Twelve M10 socket-head screws, each tightened to 38 kN, hold a robot's cast aluminium arm on its shoulder reducer, and this part, 300 a year, must bring the pressure on the casting below 180 MPa. The screws stand on a 104 mm circle, the first 15° off the arm's long axis, and pass 11 mm holes in 24 mm of casting into threads 20 mm deep; their heads are 16 mm across with a bearing face of 15.3 mm. It lies on a flat milled seat of 125 mm diameter at the bottom of a well, and a grease plug in the middle of that seat must stay within reach.

Bare heads would bear on π/4 × (15.3² − 11²) = 89 mm² each, which is about 430 MPa and too much for the casting. A steel layer has to spread that.

Through 4 mm of steel, at 30° to the screw's axis, the loaded circle grows from 15.3 to 19.9 mm. That gives 216 mm² and 176 MPa. I make the ring 20 mm wide, from 84 to 124 mm diameter, so this circle just fits between its edges. The outside leaves 0.5 mm all round in the seat, and the bore leaves the grease plug free.

One ring replaces twelve loose washers that could slip down the well, and its twelve 11 mm holes line it up. C45 bears the pressure under the heads. The piece is flat, so it is laser-cut. With 28 mm clamped, a 45 mm screw still has 17 mm in its thread.

The model, in OpenSCAD:

```openscad
// Shoulder pressure ring.

$fn = 192;

CLEAR = 11;  // ISO 273 clearance hole, M10

// Output screws
circle_d = 104;
count = 12;

RING_T = 4;
RING_WEB = 4.5;

// Bore and outside of the steel ring under the output screws' heads.
width = CLEAR + 2 * RING_WEB;
bore = circle_d - width;
outside = circle_d + width;

module output_holes() {
    for (k = [0 : count - 1])
        rotate(180 / count + 360 * k / count)
            translate([circle_d / 2, 0])
                circle(d = CLEAR);
}

linear_extrude(height = RING_T)
    difference() {
        circle(d = outside);
        circle(d = bore);
        output_holes();
    }
```
